Please design the bar between two bush barrels that holds a rigid rear axle fore and aft and sideways. There is one each side; the same piece must serve left and right.

Take the front barrel's centre as origin. The rear barrel's centre lies 207 mm behind it and 130 mm further outboard, at the same height. Both barrels are steel, 36 mm outside and 38 mm long, with their axes straight across the vehicle. The bar joins their sides and must land fully on them.

Braking with a full load puts up to 4.6 kN along the link, in either direction as the vehicle brakes forward or in reverse. The link hangs in the open behind the rear wall of the electrics bay. Yearly quantity 400.

The load runs along the link, so a round tube does the job: S355, 22 mm outside with a 2.5 mm wall. It is sawn, and both ends are notched to 36 mm to fit the barrels.

A slanting tube aimed at the barrel's centre would meet its surface off to one side. I therefore aim it 13 mm to the side of each centre. The tube then runs at 37° and is 259 mm between the barrels' axes. Over the barrel's 18 mm radius it drifts 18 × tan 37° = 13.6 mm, so it lands almost in the middle.

The offset bends the tube by 4,600 × 10.4 = 48 N m at most, about 71 MPa. With 30 MPa of direct stress the total is about 100 MPa.

One 3 mm hole, a third of the way along, lets gas out during welding. Turned over, the same tube fits the other side. The hole faces up on the left link and down on the right. Left open, it would let water collect in the left tube and rust it from inside. I therefore have the hole filled with sealant on both links after painting, once the tube is dry inside.

The part in build123d (millimetres):

```python
"""Upper link. It lies along x, from the point on the front barrel's axis 13 inboard of that barrel's centre; z is up on the left link and down on the right."""

import math
from build123d import *

REAR_Y = 555
TUBE = 40
SPINE_X = 100
BAY_Y = (-240, 260)
CLEVIS_REACH = 26
EYE_R = 18
LEG_D, LEG_WALL, LEG_SET, LINK_D, LINK_WALL, LINK_SET = 25, 4, 12, 22, 2.5, 13
PIVOT_X = SPINE_X + TUBE / 2 + CLEVIS_REACH
KINGPIN_X = 346
PIVOT_SPREAD = 125
ARM_L = KINGPIN_X - PIVOT_X
CUP_D = 46
LINK_Y0, LINK_Y1, LINK_X, UPPER_LINK_X = BAY_Y[1] + TUBE / 2 + CLEVIS_REACH, REAR_Y - 42, 280, 150
LINK_L = LINK_Y1 - LINK_Y0
LINK_SLEEVE_D = 14
NOTCH_START = 4
X, Y, Z = Vector(1, 0, 0), Vector(0, 1, 0), Vector(0, 0, 1)
CUT, ON_FLOOR = Mode.SUBTRACT, (Align.CENTER, Align.CENTER, Align.MIN)


def at(point, z=Z, x=None):
    """The place whose z axis, and x axis if given, point these ways."""
    return Plane(origin=Vector(point), x_dir=x, z_dir=z).location


def pin(d, length, start, way, mode=Mode.ADD):
    with Locations(at(start, way)):
        Cylinder(d / 2, length, align=ON_FLOOR, mode=mode)


LEG_ANGLE = math.degrees(math.atan2(PIVOT_SPREAD + LEG_SET, ARM_L))
UPPER_ANGLE = math.degrees(math.atan2(LINK_X - UPPER_LINK_X + 2 * LINK_SET, LINK_L))
NOTCHED = {
    "Wishbone leg": (math.hypot(PIVOT_SPREAD + LEG_SET, ARM_L), LEG_D, LEG_WALL, (2 * EYE_R, Y.rotate(Axis.Z, LEG_ANGLE)), (CUP_D, Z)),
    "Lower link": (LINK_L, LINK_D, LINK_WALL, (2 * EYE_R, Y), (2 * EYE_R, Y)),
    "Upper link": (LINK_L / math.cos(math.radians(UPPER_ANGLE)), LINK_D, LINK_WALL, *[(2 * EYE_R, Y.rotate(Axis.Z, UPPER_ANGLE))] * 2),
}
name = "Upper link"
holes = ()

length, outside, wall, *notches = NOTCHED[name]
with BuildPart() as p:
    pin(outside, length - 2 * NOTCH_START, NOTCH_START * X, X)
    pin(outside - 2 * wall, length, (0, 0, 0), X, CUT)
    for x, (d, way) in zip((0, length), notches):
        pin(d, 100, x * X - 50 * way, way, CUT)
    pin(3, outside, (length / 3, 0, 0), Z, CUT)  # lets out the welding gas; filled with sealant after painting
    for x in holes:
        pin(LINK_SLEEVE_D + 0.3, 2 * outside, (x, -outside, 0), Y, CUT)

result = p.part
```
